This is the fixed tube of a camera crane's lifting column. A tube 156 across slides in it by 450 and carries the balanced arm.

Heights are from the top of the foot plate, on which the column stands. The upper guide bush, 170.1 across, fills the bore from 715 to 775, and its rim, 190 across, rests on the column's end. The lower guide disc, also 170.1, travels with the inner tube; its top moves from 55 to 505. An M16 key screw at 685, in front, enters a slot in the inner tube. Four M8 screws at 745 hold the bush. Four M12 screws must clamp the inner tube at any height. An M8 eye bolt goes in on the right at 670.

The worst moment is the one that tips the dolly over a single wheel, 10.8 kN m. We make 15 a year.

The lower guide slides along the bore, so the bore has to be round and smooth over its length. I start from drawn S235 tube, 190 × 10, sawn to 775, and hone it to 170.4 after the foot and its ribs are welded on. That leaves 0.3 on diameter for the guides and corrects what the welding moved. The bore of ordinary drawn tube this size can be more than 0.4 over, and would then never clean up at 170.4, so I order the tube drawn for honing, with a bore of 170 at most.

The tipping moment gives 10.8 kN m / 238 cm³ = 45 MPa, so the size serves stiffness and the guides more than strength.

The clamp screws sit at 545 and 685. Both heights lie above the lower guide's highest place and below the upper guide, so they always press on the tube between its guides. All four are at the rear, 45° to each side, and push the inner tube forward against both guides.

The 9.8 wall is thick enough to tap for the M8 and M12 screws directly. Only the key screw gets a boss outside.

The part in CadQuery (millimetres):

```python
"""Outer column."""

import math
import cadquery as cq

LEFT = (-1, 0, 0)
AFT = (0, -1, 0)


def sin(degrees):
    return math.sin(math.radians(degrees))


def cos(degrees):
    return math.cos(math.radians(degrees))


def ring(pcd, count, z=0, start=0):
    return [(pcd / 2 * cos(start + 360 * k / count), pcd / 2 * sin(start + 360 * k / count), z) for k in range(count)]


FRAME_Z = 160
FRAME_H = 120
FRAME_TOP = FRAME_Z + FRAME_H
DECK_PLATE_T = 20
FOOT_T = 15
FOOT_Z = FRAME_TOP + DECK_PLATE_T
COLUMN_Z, COLUMN_TOP, COLUMN_D, COLUMN_WALL = FOOT_Z + FOOT_T, 1090, 190, 10
COLUMN_BORE = COLUMN_D - 2 * COLUMN_WALL + 0.4  # honed
KEY_Z = 1000
CLAMP_Z = 1060
COLUMN_EYE_Z = 985
COLUMN_CLAMPS = [(COLUMN_D / 2 * cos(a), COLUMN_D / 2 * sin(a), z) for a in (225, 315) for z in (860, 1000)]  # between the guides at every height


def hole(point, d, depth, way):
    """The cutter for a hole that starts at the point and runs along way."""
    return cq.Workplane(cq.Plane(origin=point, normal=way)).circle(d / 2).extrude(depth)


r = COLUMN_D / 2
tube = cq.Workplane("XY").circle(r).circle(COLUMN_BORE / 2).extrude(COLUMN_TOP - COLUMN_Z)
for x, y, z in ring(COLUMN_D, 4, CLAMP_Z - COLUMN_Z, 45):
    tube = tube.cut(hole((x, y, z), 8, COLUMN_WALL + 2, (-x, -y, 0)))
for x, y, z in COLUMN_CLAMPS:
    tube = tube.cut(hole((x, y, z - COLUMN_Z), 12, COLUMN_WALL + 2, (-x, -y, 0)))
tube = tube.cut(hole((0, r, KEY_Z - COLUMN_Z), 16, COLUMN_WALL + 2, AFT))
tube = tube.cut(hole((r, 0, COLUMN_EYE_Z - COLUMN_Z), 8, COLUMN_WALL + 2, LEFT))

result = tube
```
